One gearmotor drives the right track of a mower from inside a thin sheet-metal box. This bracket carries the motor on the front wall, which a chassis bulkhead backs. Datum: the motor's axis, which is square to the side wall.

- The motor flange is 104 mm square, with a 70 mm pilot and four M8 threads on a 110 mm circle, at 45 degrees. It seats on the bracket's inner face; its screws come from outside the side wall.
- From the axis, the front wall's inner face is 103 mm ahead, the floor 61 below and a shelf 67 above.
- Four M10 bolts pass through the front wall, 30 and 60 mm inboard of the side wall, 33 mm below and 17 mm above the axis.
- Peak track pull: 1640 N fore and aft, 102.5 mm outboard of the motor's face; torque 125 N m. 300 a year.

The track's pull makes 1640 N x 102.5 mm = 168 N m, which tries to open the corner between side wall and front wall. So the bracket is an angle: one leg against the motor's flange, the other under the four M10 bolts.

It fills most of the height between floor and shelf, 126 mm, in 5 mm plate. The bend alone would see 168,000 / 525 mm³ = 320 MPa, too much for S235. At the first bolts, 127 mm from the pull and weakened by two holes, it would be 480, over S355's yield too. The welded box must take a share; peak pull is to be tested.

The plate is laser-cut and folded once, with an 8 mm inside radius. The side leg is 165 mm long and the front leg 78 mm, which leaves 18 mm beyond the inboard bolts. The 70.4 mm hole centres the motor's pilot, so the four 9 mm holes only have to clamp. It is powder-coated with the box.

The part in build123d (millimetres):

```python
"""Right motor bracket, drawn from the mower's origin: x forward, y left, z up. The motor's axis runs along y at x = -305, z = 246; the side wall's inner face is y = -310."""

import math
from functools import cache
from build123d import *

SHEET = 2
BRACKET = 5
CLEAR = {3: 3.4, 4: 4.5, 6: 6.6, 8: 9, 10: 11, 12: 13, 16: 17}  # clearance holes
REAR_X = -200
SPROCKET = (-305, 246)
GEAR_PCD = 110
GEAR_PILOT = 70
BOX_Y = 312
BOX_LOW = 183
BOX_FRONT = REAR_X - SHEET
BOX_BOLTS = [(side * y, z) for side in (-1, 1) for y in (250, 280) for z in (213, 263)]
MOTOR_FACE_Y = BOX_Y - SHEET - BRACKET
SHELF_Z = 313
Z = Vector(0, 0, 1)


def polar(centre, radius, degrees):
    return (centre[0] + radius * math.cos(math.radians(degrees)), centre[1] + radius * math.sin(math.radians(degrees)))


def circle_of(diameter, count, start=0, centre=(0, 0)):
    return [polar(centre, diameter / 2, start + 360 * k / count) for k in range(count)]


def rounded(points):
    """A face through (u, v) or (u, v, corner radius)."""
    spots, turns = [Vector(p[0], p[1]) for p in points], []
    for k, point in enumerate(points):
        here, radius = spots[k], point[2] if len(point) > 2 else 0
        back, on = (spots[k - 1] - here).normalized(), (spots[(k + 1) % len(spots)] - here).normalized()
        half = math.radians(back.get_angle(on)) / 2
        reach = radius / math.tan(half)
        turns.append((here + back * reach, here + (back + on).normalized() * (radius / math.sin(half) - radius), here + on * reach) if radius else (here,))
    edges = [Edge.make_three_point_arc(*turn) for turn in turns if len(turn) == 3]
    edges += [Edge.make_line(a[-1], b[0]) for a, b in zip(turns, turns[1:] + turns[:1]) if (a[-1] - b[0]).length > 1e-6]
    return Face(Wire(edges))


def folded(points, thickness):
    """The section of a folded sheet: points run along one face, with the metal on their left; a third number is that bend's inside radius."""
    spots = [Vector(p[0], p[1]) for p in points]
    lefts = [Z.cross(b - a).normalized() for a, b in zip(spots, spots[1:])]
    near, far = [], []
    for point, spot, before, after in zip(points, spots, lefts[:1] + lefts, lefts + lefts[-1:]):
        other, turn = spot + (before + after) * (thickness / (1 + before.dot(after))), before.cross(after).Z
        inside = point[2] if len(point) > 2 else thickness
        radii = (0, 0) if abs(turn) < 1e-9 else (inside + thickness, inside) if turn > 0 else (inside, inside + thickness)
        near.append((spot.X, spot.Y, radii[0]))
        far.append((other.X, other.Y, radii[1]))
    return rounded(near + far[::-1])


def side_view(y):
    """The plane in which x and z are drawn; it extrudes to the right (-y)."""
    return Plane.XZ.offset(-y)


GEAR_BOLTS = circle_of(GEAR_PCD, 4, 45, SPROCKET)


@cache
def make_right_motor_bracket():
    low, wall = BOX_LOW + 2 * SHEET, SHEET - BOX_Y
    with BuildPart() as piece:
        with BuildSketch(Plane.XY.offset(low)):
            add(folded([(SPROCKET[0] - 62, wall), (BOX_FRONT, wall, 8), (BOX_FRONT, -232)], BRACKET))
        extrude(amount=SHELF_Z - low)
        with BuildSketch(side_view(-MOTOR_FACE_Y)):
            with Locations(SPROCKET):
                Circle(GEAR_PILOT / 2 + 0.2)
            with Locations(*GEAR_BOLTS):
                Circle(CLEAR[8] / 2)
        extrude(amount=BRACKET, mode=Mode.SUBTRACT)
        with BuildSketch(Plane.YZ.offset(BOX_FRONT)):
            with Locations(*[spot for spot in BOX_BOLTS if spot[0] < 0]):
                Circle(CLEAR[10] / 2)
        extrude(amount=-BRACKET, mode=Mode.SUBTRACT)
    return piece.part


result = make_right_motor_bracket()
```
